A robot's plastic side and tail shells need firm points to be screwed to, eight per robot and 1,600 a year. Take as datum the point on a shell's outer face where an M4 screw enters square to the wall: the wall is 3 mm thick and leans inward 1 mm for every 2 mm of height. A level deck lies 85 mm below that point, and its edge is about 20 mm further in. The worst load is a hand pushing the shell at the screw with 100 N, square to the wall. Whatever holds the part to the deck must be reached from above, before the shells go on.

One bent strip does the job: a flat foot, a leg that leans outward, and a tab that follows the shell's slope. It is laser cut from 4 mm 5052, which bends cleanly at an inside radius of 4 mm. The same sheet gives the tab nearly six turns of M4 thread, so no nut is needed behind the shell.

The foot's two screw holes lie 61 and 73 mm inside the datum. The leg leans away from them, so a key comes straight down.

The foot is weakest at its outer hole, where 17.5 mm of the 22 mm width is left. The 100 N push puts 4.7 Nm there, or about 100 MPa, against a yield near 190 MPa. The tab is drawn 0.1 mm off the shell's inner face, but that gap is smaller than the scatter of the bends: half a degree at the foot's bend, on a lever of 56 mm, moves the tab 0.5 mm square to the wall, and it can then force the shell outward. So each bracket is tried after bending on a gauge that copies the deck and the shell's inner face, and its foot's bend is corrected until the tab clears that face and an M4 screw enters freely through a 4.5 mm hole, as in the shell.

The part in CadQuery (millimetres):

```python
"""Shell bracket."""

import cadquery as cq

CLEARANCE = {3: 3.4, 4: 4.5, 5: 5.5, 6: 6.6, 8: 9}
WALL = 3
SHOULDER_LEAN = 0.5
SHELL_SCREW_Z = 400
SHOULDER_IN = cq.Vector(-1, 0, -SHOULDER_LEAN).normalized()
DECK_Z = 310
DECK_T = 5
DECK_TOP = DECK_Z + DECK_T
BRACKET_T, TAB_PLAY = 4, 0.1
BRACKET_WIDTH = 22
BEND_RADIUS = BRACKET_T
BRACKET_FOOT = DECK_TOP - SHELL_SCREW_Z + BRACKET_T / 2
TAB_UP = cq.Vector(-SHOULDER_LEAN, 0, 1).normalized()


def bracket_tab(along):
    p = SHOULDER_IN * (WALL + TAB_PLAY + BRACKET_T / 2) + TAB_UP * along
    return p.x, p.z


line = [(-80, BRACKET_FOOT), (-40, BRACKET_FOOT), bracket_tab(-12), bracket_tab(9)]
pts = [cq.Vector(*p) for p in line]
out = [(b - a).normalized().cross(cq.Vector(0, 0, 1)) for a, b in zip(pts, pts[1:])]


def side(offset):
    """The strip's centre line, moved sideways with mitred corners."""
    corners = [p + (a + b) * (offset / (1 + a.dot(b))) for p, a, b in zip(pts[1:], out, out[1:])]
    points = [pts[0] + out[0] * offset, *corners, pts[-1] + out[-1] * offset]
    return [(p.x, p.y) for p in points]


def bends(points):
    """Selects the edges across the strip at its two bends."""
    first, second = [cq.selectors.NearestToPointSelector((x, 0, z)) for x, z in points[1:-1]]
    return first + second


outer, inner = side(BRACKET_T / 2), side(-BRACKET_T / 2)

piece = (
    cq.Workplane("XZ")
    .polyline(outer + inner[::-1])
    .close()
    .extrude(BRACKET_WIDTH / 2, both=True)
    .edges(bends(inner))
    .fillet(BEND_RADIUS)
    .edges(bends(outer))
    .fillet(BEND_RADIUS + BRACKET_T)
)

# Clearance holes in the foot
foot_top = cq.Workplane("XY", origin=(0, 0, BRACKET_FOOT + BRACKET_T / 2))
piece = piece.copyWorkplane(foot_top).pushPoints([(-73, 0), (-61, 0)]).hole(CLEARANCE[4])

# Tapped M4 hole in the tab
tab_face = cq.Workplane(cq.Plane(SHOULDER_IN * (WALL + TAB_PLAY), (0, 1, 0), SHOULDER_IN * -1))
piece = piece.copyWorkplane(tab_face).pushPoints([(0, 0)]).hole(4)

result = piece
```
